- Covers the service opening on top of a robot base's cable box, and carries the encoders' backup battery, so that a fitter gets both with one part.
- Datum: middle of the opening, which is 68 mm wide and 368 long.
- Eight M6 threads in the rim: 44 mm to either side of the middle, at 70 and 202 mm to either end.
- The rim is machined flat, up to 57 mm forward of the middle. A 2 mm rubber gasket lies on it.
- Battery: 86 x 32 mm, lengthwise, 105 mm from the middle, hanging inside on two M4 fixings 72 mm apart. Nothing may stand up on top.
- IP54; fitters handle it with bare hands. The tumbler takes nothing over 300 mm.
- 1,500 a year.

The lid is a flat 3 mm sheet of DC01, 428 x 108 mm, laser-cut and powder-coated. It overlaps the opening by 20 mm along the sides and 30 at the ends, which gives the gasket its seat and the screws their place. It stops 3 mm short of the end of the machined rim. No two neighbouring screws are more than 140 mm apart.

Two 4 mm holes take M4 studs that are pressed in flush from above. The battery hangs on them from below, so the top stays smooth and the battery comes out with the lid.

At 428 mm the lid is too long for the tumbler. The mill therefore runs once round the upper outline with a 0.8 mm chamfer, the edge that hands meet while the lid is on. The same clamping can drill the stud holes.

The laser leaves the lower outline sharp too, and a fitter who lifts the lid off has his fingers under it. With the upper chamfer alone, the lid would not be fit for bare hands. The lower outline is therefore broken all round as well, by about 0.4 mm with a hand deburring tool, before the lid is coated. That saves turning the lid over on the mill.

The part in CadQuery (millimetres):

```python
"""Box lid. x points forward and y along the lid; the middle of the opening is at x = -430, y = 0.
The lid is drawn with its underside at z = 0; BOX_TOP is the height of the box's rim above the floor."""

import cadquery as cq

EDGE = 0.8
SHEET = 3  # covers and brackets
CLEARANCE = {3: 3.4, 4: 4.5, 5: 5.5, 6: 6.6, 8: 9, 10: 11, 12: 13.5, 16: 17.5, 20: 22}

BOX_TOP = 232
LID = (-484, -376, 214)
LID_SCREWS = [(x, side * y, BOX_TOP) for x in (-474, -386) for y in (70, 202) for side in (-1, 1)]
BATTERY_AT, BATTERY_SPAN = ((LID[0] + LID[1]) / 2, 105), 72  # under the lid, with which it comes out
BATTERY_STUDS = [(BATTERY_AT[0], BATTERY_AT[1] + side * BATTERY_SPAN / 2) for side in (-1, 1)]

lid = (
    cq.Workplane("XY")
    .center((LID[0] + LID[1]) / 2, 0)
    .rect(LID[1] - LID[0], 2 * LID[2])
    .extrude(SHEET)
    .edges("|Z")
    .fillet(14)
)
lid = lid.faces(">Z").edges().chamfer(EDGE)
lid = lid.faces("<Z").edges().chamfer(0.4)  # the lower outline, broken by hand before coating: fingers lift the lid by it

lid = (
    lid.faces(">Z")
    .workplane(origin=(0, 0, 0))
    .pushPoints([(x, y) for x, y, z in LID_SCREWS])
    .hole(CLEARANCE[6])
    .pushPoints(BATTERY_STUDS)
    .hole(4)  # for the battery's flush studs
)

result = lid
```
